Job: hold a mixing cartridge down on its seat inside a tap's body, and carry the cover that hides it. Heights are from the cartridge's shoulder, on its axis.

- Cartridge: shoulder 35 mm in diameter. A 24 mm round holder rises from it to 13 mm and must turn freely.
- Body: M37 × 1.5 internal thread, from 2.5 mm below the shoulder up to the body's top face at 8 mm.
- Cover: M33 × 1 internal thread from 8 to 13 mm, lowered over this part from above. Inside, it is 32 mm wide up to 15 mm, then narrows to 29 mm at 17.5 mm.
- If a seal leaks, 9 bar acts on the whole 35.4 mm pocket.
- Tightened to 12 N m with an ordinary spanner, and undone again after years of service.
- Damp, up to 90 °C. Yearly need: 20,000.

A leak would push the cartridge up with 0.9 MPa × 984 mm² = 0.9 kN. Tightening to 12 N m gives about 1.6 kN, so an M37 thread 6 mm long is ample.

Everything is round but the flats, so the nut is turned from C360 brass tube and its hexagon is milled. Brass does not rust in the damp and cuts clean threads.

The threads get smaller going up, and the head above them is smaller still. M37 comes first, then a relief of 31.4 mm where the upper thread runs out, then M33 × 1 from 8 to 12 mm. The head is 30.5 mm in diameter and slips through the cover's thread.

Its 27 mm flats are 3.5 mm high and leave 1.25 mm of wall over the 24.5 mm bore. That bore clears the turning holder by 0.25 mm all round.

CAD program (CadQuery, mm):

```python
"""Retaining nut. M37 x 1.5 into the body, M33 x 1 for the cover, 27 mm flats"""

import math

import cadquery as cq

NUT_THREAD = 37
NUT_BORE, NUT_STEPS, NUT_HEAD_D, NUT_AF, NUT_RELIEF_D = 24.5, (6, 8, 12, 15.5), 30.5, 27, 31.4
COVER_THREAD = 33


def nut_profile():
    """(radius, z) of the retaining nut's outside, from its top down."""
    collar, relief, thread, top = NUT_STEPS
    head, small, neck, large = NUT_HEAD_D / 2, COVER_THREAD / 2, NUT_RELIEF_D / 2, NUT_THREAD / 2
    return [(head - 0.4, top), (head, top - 0.4), (head, thread), (small - 0.7, thread), (small, thread - 0.7), (small, relief),
            (neck, relief), (neck, collar), (large - 1, collar), (large, collar - 1), (large, 1), (large - 1, 0)]


thread, top = NUT_STEPS[2:]
nut = (
    cq.Workplane("XZ")
    .polyline([*nut_profile(), (NUT_BORE / 2, 0), (NUT_BORE / 2, top)])
    .close()
    .revolve(360, (0, 0, 0), (0, 1, 0))
)
flats = (
    cq.Workplane("XY", origin=(0, 0, thread))
    .circle(NUT_THREAD / 2)
    .polygon(6, NUT_AF / math.cos(math.pi / 6))
    .extrude(top - thread)
)

result = nut.cut(flats)
```
